The window of a small underwater camera has to be held on its can, and come off by hand for cleaning. That holder is your part.

The can's front face is the datum. Behind it the can has an outside thread, M60 x 1.5, 12 mm long. On the face lies a flat acrylic window, 57 mm across and 6 mm thick, over an O-ring of 51 mm mean diameter that needs about 320 N to close. The camera looks out through a 44 mm opening, which must stay clear. A frame tube passes 56 mm from the axis.

Depth is 50 m in sea water, whose pressure pushes the window onto the can. Ten a year.

Pressure seats the window, so the holder only has to close the O-ring, and a hand-tight threaded ring does that without screws through the acrylic. It is turned from 6061 tube and anodised against sea water.

The length adds up from the stack: 11 mm of thread, 6 mm for the window and a 3 mm lip, 20 mm in all. The lip's bore is 46 mm, wider than the camera's opening, and it still bears on 5.5 mm of the window's edge all round. Behind it the bore is 58.4 mm, which leaves the window 0.7 mm a side. A relief 3 mm wide lets the threading tool run out.

Outside it is 72 mm, which puts 6 mm of metal over the thread and stays 20 mm from the tube. Twenty-four flutes, 1.5 mm deep along the front 10 mm, give cold fingers a grip.

CAD program (CadQuery, mm):

```python
"""Camera bezel. z = 0 is its rear end, 11 mm behind the can's front face; z points forward, to the lip."""

import cadquery as cq

LOW_D = 60
LOW_BORE = 44
RING_D, RING_L, RING_LIP, RING_THREAD_L = 72, 20, 3, 11
RING_OUTSIDE = [(RING_D - 2, 0), (RING_D, 1), (RING_D, RING_L - 2), (RING_D - 4, RING_L)]
RING_INSIDE = [
    (LOW_D, 0), (LOW_D, RING_THREAD_L), (LOW_D - 1.6, RING_THREAD_L), (LOW_D - 1.6, RING_L - RING_LIP), (LOW_BORE + 2, RING_L - RING_LIP),
    (LOW_BORE + 2, RING_L),
]
RING_RELIEF = (LOW_D + 0.4, RING_THREAD_L, RING_THREAD_L + 3)
RING_FLUTES = dict(count=24, d=5, r=RING_D / 2 + 1, top=RING_L, depth=10)


def half_section(outside, inside):
    """The half section of a turned piece, from its profiles along z."""
    points = [(d / 2, z) for d, z in outside + inside[::-1]]
    return cq.Workplane("XZ").polyline(points).close()


def groove(root_d, z0, z1):
    return cq.Workplane("XY").workplane(offset=z0).circle(root_d / 2).extrude(z1 - z0)


def flutes(count, d, r, top, depth):
    """Finger grips round a rim."""
    return (
        cq.Workplane("XY")
        .workplane(offset=top)
        .polarArray(r, 0, 360, count)
        .circle(d / 2)
        .extrude(-depth)
    )


ring = (
    half_section(RING_OUTSIDE, RING_INSIDE)
    .revolve(360, (0, 0, 0), (0, 1, 0))
    .cut(groove(*RING_RELIEF))
    .cut(flutes(**RING_FLUTES))
)

result = ring
```
